The wire drum of a wire EDM moves sideways as it turns, so that the wire lies in one layer. The first gear of that drive sits on the drum's shaft and is to be designed here.

- It drives a steel gear of 72 teeth, module 1.5, 20° pressure angle, at a third of the drum's speed. The axes are 72 mm apart.
- The shaft is 12.03 mm in diameter and ends at an 18 mm shoulder. The mating teeth start level with this shoulder and are 14 mm wide.
- A 4 x 4 x 12 mm key stands 1.5 mm out of the shaft.
- From the shoulder outward there are 20 mm of room.
- Speed is 1400 rpm, reversing about twice a minute; the torque stays under 0.1 N m.
- Oil is dripped on once a shift.
- 50 a year.

A third of the speed against 72 teeth means 24 teeth. The pitch diameters of 36 and 108 mm then give the 72 mm between axes.

The tooth force is only 0.1 / 0.018 = 6 N, so strength decides nothing; wear under frequent reversals does. I use C45 and make the teeth 14 mm wide, the full width of the mating gear. That leaves 6 mm of the room for a retaining ring on the shaft. Teeth are thinned by 0.1 mm, so the pair cannot bind.

The blank is turned and bored to 12 mm, a press fit on the shaft, and the teeth are hobbed. The keyway is broached right through, 4 mm wide and 1.8 mm deep, which clears the key's top by 0.3 mm. Over it 8.3 mm of metal remain to the tooth roots, so no hub is needed.

CAD program (CadQuery, mm):

```python
"""Drum pinion."""

import math
import cadquery as cq

MODULE = 1.5
BACKLASH = 0.1
ROOT_FILLET = 0.5
GEAR_W = 14
FIRST_PAIR = (24, 72)
GEAR_BORE = 12
KEY_W = 4
KEYWAY = 1.8


def gear_teeth(teeth, width):
    """Involute spur teeth of 20 degrees about x, with one tooth on +y."""
    pitch, pressure = MODULE * teeth / 2, math.radians(20)
    base, root, tip = pitch * math.cos(pressure), pitch - 1.25 * MODULE, pitch + MODULE

    def flank(radius, tooth, side):
        roll = math.acos(min(base / radius, 1))
        half = (math.pi * MODULE / 2 - BACKLASH) / (2 * pitch) + math.tan(pressure) - pressure - math.tan(roll) + roll
        angle = 2 * math.pi * tooth / teeth + side * half
        return radius * math.cos(angle), radius * math.sin(angle)

    profile = cq.Workplane("YZ").moveTo(*flank(root, 0, -1))
    for k in range(teeth):
        if k > 0:
            profile = profile.lineTo(*flank(root, k, -1))
        profile = (
            profile.threePointArc(flank(pitch, k, -1), flank(tip, k, -1))
            .lineTo(*flank(tip, k, 1))
            .threePointArc(flank(pitch, k, 1), flank(root, k, 1))
        )

    return (
        profile.close()
        .extrude(width)
        .edges("|X")
        .filter(lambda e: math.hypot(e.Center().y, e.Center().z) < pitch)
        .fillet(ROOT_FILLET)
    )


teeth = FIRST_PAIR[0]

bore = cq.Workplane("YZ").circle(GEAR_BORE / 2).extrude(GEAR_W)
keyway = cq.Workplane("XY").box(GEAR_W, GEAR_BORE / 2 + KEYWAY, KEY_W, centered=(False, False, True))

result = gear_teeth(teeth, GEAR_W).cut(bore).cut(keyway)
```
